Coolant that splashes on to the flat top of a lapping machine's upper wheel would be flung off its edge at 104 rpm; an upstand round that edge should hold back about 0.1 L until the wheel stops. It stands on a 2 mm stainless disc, 690 mm in diameter. When the wheel is lifted, the fixed lid of the guard is only 26 mm above the disc's top face, and the wheel may tilt by 0.5° on its bearing. The coolant is water-based, and 40 machines are built a year with one upstand each.

Height is what has to be chosen, and the lid limits it. At 20 mm the hoop clears the lid by 6 mm with the wheel lifted. A tilt of 0.5° raises the edge by 345 x 0.0087 = 3 mm, so 3 mm still remains.

That height is enough for the splashes. At 104 rpm the coolant stands almost upright against the wall, 20 mm high and about 5 mm thick at its foot, which comes to about 0.1 L round the whole hoop.

The hoop is 690 mm outside, flush with the disc, so no ledge is left outside it. It is a strip of 2 mm stainless 304, rolled and closed with one seam weld, then welded to the disc. The same steel and thickness on both sides suit that weld, and stainless needs no paint in the coolant.

The model, in build123d:

```python
"""Coolant ring shield."""

import math
from build123d import *

SHEET = 2
RIB_TOP = 100
SHIELD_D = 690
SHIELD_TOP = 122
ADD = Mode.ADD
HOME = Location()


def rect(u0, u1, v0, v1, r=0):
    return [(u0, v0, r), (u1, v0, r), (u1, v1, r), (u0, v1, r)]


def outline(corners):
    """A face through corners (u, v), or (u, v, radius) where they are rounded."""
    points, turns = [Vector(*corner[:2]) for corner in corners], []
    for k, (corner, point) in enumerate(zip(corners, points)):
        radius = corner[2] if len(corner) > 2 else 0
        if radius:
            back, ahead = ((points[(k + step) % len(points)] - point).normalized() for step in (-1, 1))
            half = math.radians(back.get_angle(ahead)) / 2
            leg, rise = radius / math.tan(half), radius / math.sin(half) - radius
            turns.append([point + back * leg, point + (back + ahead).normalized() * rise, point + ahead * leg])
        else:
            turns.append([point])
    return joined_up(turns)


def joined_up(turns):
    """A face whose corners and three-point arcs are joined by straight lines."""
    edges = []
    for turn, following in zip(turns, turns[1:] + turns[:1]):
        if len(turn) == 3:
            edges.append(Edge.make_three_point_arc(*turn))
        if (following[0] - turn[-1]).length > 1e-6:
            edges.append(Edge.make_line(turn[-1], following[0]))
    return Face(Wire(edges))


def turned(profile, mode=ADD, at=HOME, arc=360):
    """Revolves a profile of (radius, z) about z."""
    revolve(at * (Plane.XZ * outline(profile)), Axis.Z.located(at), arc, mode=mode)


inside = SHIELD_D - 2 * SHEET
outside = SHIELD_D
length = SHIELD_TOP - RIB_TOP - SHEET

with BuildPart() as part:
    turned(rect(inside / 2, outside / 2, 0, length))

result = part.part
```
